A small upright surface closes each wing tip of a 480 mm RC delta and helps it to fly straight; 40,000 a year are needed for both sides. It bears on the tip's flat end face, which leans outward 22 degrees and is 63 mm long, reaching about 4 mm above and 3.4 mm below its front point. Behind that face an elevon swings 26 degrees each way, its end 3 mm inboard, so nothing may stand inboard of the face's plane. The tip's front point is 228 mm from the centreline and the aircraft may not exceed 240 mm there. Expect grass, knocks in the carton and only light air loads.

Both sides need the same outline, so a flat piece serves left and right with one tool. I cut it from 3 mm expanded polypropylene sheet on a steel-rule die; a mould would add cost and give nothing that this shape needs.

The outline starts about 1 mm behind the tip's front point, rises to 17.5 mm along the slant and runs aft past the tip face, beside the elevon's end. Its lower edge runs close to the curved underside of the tip, with a 100 mm radius, so hardly any of the fin hangs below the wing.

Leaning out 22 degrees, the fin adds 17.5 × sin 22° + 3 × cos 22° = 9.3 mm, which puts its edge at 237.3 mm, inside the 240. The rear corners are rounded to 1 mm and the front one to 0.8.

The part in FreeCAD (millimetres):

```python
"""Tip fin, drawn flat. X runs aft from the leading edge at the wing's root, so the tip's front point is at x = 159, y = 0; y runs up the slant and z through the thickness."""

import math
import FreeCAD as App
import Part
from FreeCAD import Vector

TIP_NOSE_X = 159
TIP_FIN_T = 3
TIP_FIN = [(TIP_NOSE_X - 2, 0), (213, 17.5), (245, 17.5), (238, -2.8), (182, -3.3)]  # x, height along the slant
TIP_FIN_RADII = [0.8, 1, 1, 1, 100]  # corner radii, in the order of TIP_FIN


def make_tip_fin():
    points = [Vector(x, y, 0) for x, y in TIP_FIN]
    arcs = []
    for i, (p, r) in enumerate(zip(points, TIP_FIN_RADII)):
        u = (points[i - 1] - p).normalize()
        v = (points[(i + 1) % len(points)] - p).normalize()
        half = u.getAngle(v) / 2
        setback = r / math.tan(half)
        middle = p + (u + v).normalize() * (r / math.sin(half) - r)
        arcs.append((p + u * setback, middle, p + v * setback))

    edges = []
    for i, (start, middle, end) in enumerate(arcs):
        edges.append(Part.Arc(start, middle, end).toShape())
        edges.append(Part.LineSegment(end, arcs[(i + 1) % len(arcs)][0]).toShape())
    outline = Part.Face(Part.Wire(edges))
    return outline.extrude(Vector(0, 0, TIP_FIN_T))


result = make_tip_fin()
Part.show(result)
```
